- Middle body of a small servo motor; it joins all other units. 20,000 a year.
- Datum: front end face and shaft axis; x sideways, y up.
- Front bracket: spigot 53.96 mm, 3.5 long, with an O-ring; four M3 screws at (±26.5, ±16).
- Stator: steel, 54.09 mm diameter, from 4.5 to 54.55. It must stay tight at 100 °C under 5 N m.
- Brake: 50 mm diameter, behind the stator up to 88.5.
- End plate: 52.96 mm disc from 88.5 to 91.5. Its lugs clamp on the rear end face at 91.85 with M2.5 screws at (±14.7, ±25.2).
- Rear cap: gasket on the same end face, M3 screws at (±26.5, ±16).
- Brake socket on top, centre at 79.8: neck 13 x 12.6; M3 posts 4.3 ahead and 11.8 to +x, 4.3 behind and 11.8 to -x.
- A key must pass along the corners to M5 screws on a 70 mm circle at 45 degrees.
- IP65.

The section is the same from end to end, so I extrude it in 6063-T6, saw it and bore it from both ends. It is 60 mm square. The corners are relieved to 19.5 mm from the centre planes for the key, which leaves 2.6 mm of wall at a 54 mm bore.

That bore is 0.09 mm smaller than the stator. Heated by 130 K it opens by 0.16 mm, so the stator drops in against the step to 51 mm. With both at 100 °C about 0.04 mm of grip is left. Cold, the wall carries at most 0.09 / 54 x 70,000 = 117 MPa on average.

The 51 mm bore clears the brake by 0.5 mm all round. A 53 mm seat at the rear centres the end plate, while its lugs rest on the end face.

The M3 threads keep 2 mm of metal to the side face and to the relief. All tapped holes are blind, so none leads water inside. The top window gives the socket's neck 0.2 mm a side.

The part in build123d (millimetres):

```python
"""Housing."""

from build123d import *

SIDE = 60
HALF = SIDE / 2
RELIEF, RELIEF_R = 19.5, 5  # the long corner reliefs, from the centre planes
EDGE_R = 1.2
TIE_SPOTS = [(a * 26.5, b * 16) for a in (1, -1) for b in (1, -1)]  # screws of bracket and cap
BRACKET_L = 26
CAP_AT = 119
GASKET_GAP = 1.15
HOUSING_L = CAP_AT - GASKET_GAP - BRACKET_L
HOUSING_BORE, STATOR_SEAT_D, END_SEAT_D = 51, 54, 53
TIE_DEEP = 9
BRAKE_SOCKET_AT = 105.8
POST_X, POST_Y = 4.3, 11.8
PLUG_SPOTS = [(-POST_X, POST_Y), (POST_X, -POST_Y)]  # threads for the brake socket's posts
NECK, NECK_R = (13, 12.6), 1.6  # the part of a socket that enters the roof
WINDOW = (NECK[0] + 0.4, NECK[1] + 0.4)
POST_HOLE_DEEP = 5
SHEET_T = 0.35
SHEETS = 143
STACK_L = SHEETS * SHEET_T
STATOR_AT = 30.5
STATOR_END_AT = STATOR_AT + STACK_L
END_PLATE_AT = 114.5
END_SEAT_AT = END_PLATE_AT - 0.6  # the seat only centres the plate: its four lugs are clamped on the housing's end face
LUG_SPOTS = [(a * 14.7, b * 25.2) for a in (1, -1) for b in (1, -1)]
LUG_TAP_DEEP = 5.9
RECESS_SIDE, RECESS_HIGH, RECESS_R = 23.2, 12.5, 3.6
TOP = (Align.CENTER, Align.CENTER, Align.MAX)


def level(z):
    return Plane.XY.offset(z)


def half_section(points):
    """The sketch of a turned piece, from (diameter, z) points."""
    with BuildSketch(Plane.XZ) as section:
        with BuildLine():
            Polyline(*[(d / 2, z) for d, z in points], close=True)
        make_face()
    return section.sketch


def corner_cuts(side, high, radius):
    """What is cut from the four corners of the square frame, from (side, high) outward."""
    with BuildSketch() as cuts:
        with GridLocations(2 * side + HALF, 2 * high + HALF, 2, 2):
            RectangleRounded(HALF, HALF, radius)
    return cuts.sketch


def frame_outline(inset=0.0, recessed=False, edge=EDGE_R, pad=0.0):
    """The section of the body: a square with relieved corners and, behind the cap's flange, screw recesses. pad: the top lobe is so much higher."""
    with BuildSketch() as outline:
        with Locations((0, pad / 2)):
            Rectangle(SIDE - 2 * inset, SIDE - 2 * inset + pad)
        add(corner_cuts(RELIEF - inset, RELIEF - inset, RELIEF_R + inset), mode=Mode.SUBTRACT)
        if recessed:
            add(corner_cuts(RECESS_SIDE - inset, RECESS_HIGH - inset, RECESS_R + inset), mode=Mode.SUBTRACT)
        if edge:
            fillet([v for v in outline.vertices() if max(abs(v.X), abs(v.Y)) > HALF - inset - 0.01], edge)
        if edge and recessed:
            fillet([v for v in outline.vertices() if abs(abs(v.X) - RECESS_SIDE + inset) < 0.01 and abs(v.Y) > RELIEF - inset], edge)
    return outline.sketch


def drilled(d, deep, mouth=0.0):
    """A blind hole with its drill point, from z = 0 down; mouth: its countersink."""
    with BuildPart() as hole:
        top = [(d + 2 * mouth, 0), (d, -mouth)] if mouth else [(d, 0)]
        revolve(half_section([(0, 0), *top, (d, -deep), (0, -deep - 0.18 * d)]), Axis.Z)
    return hole.part


def tapped(d, pitch, deep):
    """A blind tapped hole from z = 0 down: the thread at its major diameter, the drill two pitches deeper."""
    with BuildPart() as hole:
        Cylinder(d / 2, deep, align=TOP)
        add(drilled(round(d - pitch, 2), deep + 2 * pitch))
    return hole.part


def roof(z):
    """The top of bracket, housing or cap at their own z, with x along the shaft as on the sockets."""
    return Plane(origin=(0, HALF, z), x_dir=(0, 0, 1), z_dir=(0, 1, 0))


stator, end = STATOR_END_AT - BRACKET_L, END_SEAT_AT - BRACKET_L
with BuildPart() as housing:
    extrude(frame_outline(), HOUSING_L)
    revolve(half_section([(0, 0), (STATOR_SEAT_D + 0.6, 0), (STATOR_SEAT_D, 0.8), (STATOR_SEAT_D, stator), (HOUSING_BORE, stator), (HOUSING_BORE, end),
                          (END_SEAT_D, end), (END_SEAT_D, HOUSING_L - 0.5), (END_SEAT_D + 1, HOUSING_L), (0, HOUSING_L)]), Axis.Z, mode=Mode.SUBTRACT)
    with Locations(level(HOUSING_L)), Locations(*LUG_SPOTS):
        add(tapped(2.5, 0.45, LUG_TAP_DEEP), mode=Mode.SUBTRACT)
    with Locations(Plane.XY.reverse(), level(HOUSING_L)), Locations(*TIE_SPOTS):
        add(tapped(3, 0.5, TIE_DEEP), mode=Mode.SUBTRACT)
    with BuildSketch(roof(BRAKE_SOCKET_AT - BRACKET_L)):
        RectangleRounded(*WINDOW, NECK_R)
    extrude(amount=-10, mode=Mode.SUBTRACT)
    with Locations(roof(BRAKE_SOCKET_AT - BRACKET_L)), Locations(*PLUG_SPOTS):
        add(tapped(3, 0.5, POST_HOLE_DEEP), mode=Mode.SUBTRACT)

result = housing.part
```
